The floor of a bench robot's base carries 3 kg of electronics, wired from above, and lets in air for a 60 mm fan at the rear; 300 are needed a year. With x from the middle, y rearward and z from the bench, it hangs under two side flanges (undersides z = 20, inner edges x = ±274) on M4 threads at x = ±290, y = -375, -160 and 55, clear of 32 mm feet at x = ±280, y = -408 and 90, between a fascia at y = -465 and a panel at y = 130. It holds drivers at x = 0, ±104, ±208 (y = -265) and 120, 224 (y = -95), M4 at ±56 in y; a supply at (-150, -85), M4 on 150 x 50; a board at (0, -385), M3 at x = 0, ±80, y ±40; a relay (35, -80) and terminals (35, -135), (35, 25), M4 at ±34 in x; and an earth bar (0, 56), M4 at ±56 in x.

The tray has to clear the feet yet reach the flanges. I make it 596 mm wide, to take the six screws, up to 8 mm from its front and rear edges. The edges themselves are 544 mm wide, so they turn up between the flanges with 2 mm to spare on each side. A round-ended notch 38 mm wide, in to x = ±261, passes each foot by 3 mm.

A 522 mm body that passes between the feet, with ears for the screws, would be plainer, but it leaves the floor open at its four corners: 13 mm between the body and each flange's inner edge, over 76 mm at the front and 59 mm at the rear, and the feet hide only part of that. A finger would pass into a base with mains wiring, and at the rear air would reach the fan through about 1,100 mm² without crossing the drivers. With the notches, only 3 mm round each foot, 2 x 9 mm at each corner and a 1 mm slit along the fascia and the panel stay open. No finger passes there. At the rear, the feet and corners leave about 290 mm² in place of the 1,100, and the slit, which either shape has, about 540 mm². Together that is 13% of the air inlets, so most of the air still crosses the drivers.

It is 2 mm DC01 sheet, laser-cut, bent and zinc-plated. Steel takes pressed-in studs and standoffs, so each unit drops on from above and is nutted or screwed there; only the supply is screwed from below. One more stud hole takes the tray's own earth lug. Front and rear edges are turned up to 15 mm overall, which stiffens the long span across the machine.

Air enters through eighteen 5 x 70 mm slots at the front, beside the board, and is drawn over the drivers to the fan. Together they open about 6,200 mm², over twice the 2,800 mm² of a 60 mm fan.

The part in build123d (millimetres):

```python
"""Bottom tray."""

import math
from functools import cache
from build123d import *

UP = (0, 0, 1)
DOWN = (0, 0, -1)
RIGHT = (1, 0, 0)
AFT = (0, 1, 0)
CUT = Mode.SUBTRACT


def on(x, y, z, out=UP):
    """A place on a face, its z pointing out of the material: for a hole, and for the screw in it."""
    return Location(Plane((x, y, z), x_dir=AFT if abs(out[0]) == 1 else RIGHT, z_dir=out))


def grid(w, l):
    return [(i * w / 2, j * l / 2) for i in (-1, 1) for j in (-1, 1)]


def pair(span, middle=0):
    return middle - span / 2, middle + span / 2


def sunk(places, depth):
    return [p * Pos(0, 0, -depth) for p in places]


def within(frame, places):
    return [frame * p for p in places]


CLEAR = {3: 3.4, 4: 4.5, 5: 5.5, 6: 6.6}
STUD_D = 4
CLINCH_D = 4.2
LUG_T = 4
BASE_W = 660
FRONT = -465
REAR = 130
FOOT_H = 20
TRAY_T, TRAY_W, TRAY_LIP_Z, TRAY_EARS = 2, 544, 33, (FRONT + 9, REAR - 9)  # the edges turn up between the flanges; the ears under the flanges end clear of the bends
TRAY_Z = FOOT_H - TRAY_T
TRAY_SCREWS = [on(s * (BASE_W / 2 - 40), y, TRAY_Z, DOWN) for s in (1, -1) for y in (-375, -160, 55)]
SHELF_Z = TRAY_Z + TRAY_T
FOOT_NOTCH, FOOT_NOTCH_AT = (60, 38), [on(s * 291, y, SHELF_Z) for s in (1, -1) for y in (-408, 90)]  # 3 mm clear of the feet, and open to the sides
SUPPLY_AT = Pos(-150, -85, SHELF_Z)
SUPPLY_HOLES = grid(150, 50)
DRIVER_PITCH, DRIVER_HOLES = 104, [on(0, y, 4) for y in pair(112)]  # 28 mm are free before each driver's plugs and switches
DRIVER_AT = [Pos(DRIVER_PITCH * k, -265, SHELF_Z) for k in range(-2, 3)] + [Pos(x, -95, SHELF_Z) for x in pair(DRIVER_PITCH, 172)]
BOARD_HOLES = [(x, y) for x in (-80, 0, 80) for y in pair(80)]
STANDOFF_L = 10
BOARD_AT = Pos(0, -385, TRAY_Z + STANDOFF_L)
RELAY_AT, TERMINAL_AT, FLANGE_HOLES = Pos(35, -80, SHELF_Z), [Pos(35, -135, SHELF_Z), Pos(35, 25, SHELF_Z)], [on(x, 0, 4) for x in pair(68)]
EARTH_BAR_AT = Pos(0, 56, SHELF_Z)
EARTH_BAR_HOLES = [on(x, 0, LUG_T) for x in pair(112)]
TRAY_STUDS = sunk([at * p for at in DRIVER_AT for p in DRIVER_HOLES] + [at * p for at in (RELAY_AT, *TERMINAL_AT) for p in FLANGE_HOLES] + within(EARTH_BAR_AT, EARTH_BAR_HOLES), LUG_T)
EARTH_AT = on(225, 40, SHELF_Z)


def outline(*corners):
    """A face through corners (x, y) or (x, y, radius)."""
    points, path = [Vector(c[0], c[1]) for c in corners], []
    for k, corner in enumerate(corners):
        p = points[k]
        a, b = (points[k - 1] - p).normalized(), (points[(k + 1) % len(points)] - p).normalized()
        half, r = math.acos(max(-1, a.dot(b))) / 2, sum(corner[2:])
        path.append([p + a * (r / math.tan(half)), p + (a + b).normalized() * (r / math.sin(half) - r), p + b * (r / math.tan(half))] if r else [p])
    edges = []
    for this, following in zip(path, path[1:] + path[:1]):
        if len(this) == 3:
            edges.append(Edge.make_three_point_arc(*this))
        if (following[0] - this[-1]).length > 1e-6:
            edges.append(Edge.make_line(this[-1], following[0]))
    face = Face(Wire(edges))
    return face if face.normal_at().Z > 0 else -face


def span(x0, x1, y0, y1, r=0):
    return outline((x0, y0, r), (x1, y0, r), (x1, y1, r), (x0, y1, r))


def folded(path, t, r):
    """The section of a bent sheet that lies to the left of a path; r is the inside radius."""
    points = [Vector(*p) for p in path]
    ways = [(b - a).normalized() for a, b in zip(points, points[1:])]
    near, far = [], []
    for p, a, b in zip(points, ways[:1] + ways, ways + ways[-1:]):
        q = p + Vector(0, 0, 1).cross(a + b) * (t / (1 + a.dot(b)))
        turn = a.cross(b).Z
        radii = (0, 0) if abs(turn) < 1e-6 else (r + t, r) if turn > 0 else (r, r + t)
        near.append((p.X, p.Y, radii[0]))
        far.append((q.X, q.Y, radii[1]))
    return outline(*near, *reversed(far))


def prism(section, axis, start, end, mode=Mode.ADD):
    """Extrudes a section along an axis. Along x it is drawn in (y, z), along y in (x, z)."""
    plane, way = {"x": (Plane.YZ, RIGHT), "y": (Plane.XZ, AFT), "z": (Plane.XY, UP)}[axis]
    extrude(Pos(Vector(way) * start) * (plane * section), end - start, dir=way, mode=mode)


def block(x0, x1, y0, y1, z0, z1, r=0, mode=Mode.ADD):
    prism(span(x0, x1, y0, y1, r), "z", z0, z1, mode)


def holes(places, d, depth):
    with Locations(*places):
        Cylinder(d / 2, depth, align=(Align.CENTER, Align.CENTER, Align.MAX), mode=CUT)


def windows(places, w, l, depth, r=0):
    for place in places:
        extrude(place * span(*pair(w), *pair(l), r), depth, dir=-place.z_axis.direction, mode=CUT)


def level(points, z, out=UP):
    return [on(x, y, z, out) for x, y in points]


@cache
def make_bottom_tray():  # carries the electrics, which are reached from above
    with BuildPart() as part:
        prism(folded([(FRONT + 1, TRAY_LIP_Z), (FRONT + 1, TRAY_Z), (REAR - 1, TRAY_Z), (REAR - 1, TRAY_LIP_Z)], TRAY_T, TRAY_T), "x", *pair(TRAY_W))
        block(*pair(BASE_W - 64), *TRAY_EARS, TRAY_Z, FOOT_H, 3)
        windows(FOOT_NOTCH_AT, *FOOT_NOTCH, TRAY_T, FOOT_NOTCH[1] / 2)
        holes(TRAY_SCREWS + within(SUPPLY_AT, level(SUPPLY_HOLES, 0)), CLEAR[4], TRAY_T)
        holes(TRAY_STUDS + [EARTH_AT], STUD_D, TRAY_T)
        holes(within(BOARD_AT, level(BOARD_HOLES, 0)), CLINCH_D, STANDOFF_L)
        windows([on(s * (130 + 12 * k), -400, SHELF_Z) for s in (-1, 1) for k in range(9)], 5, 70, TRAY_T, 2.5)  # air inlets
    return part.part


result = make_bottom_tray()
```
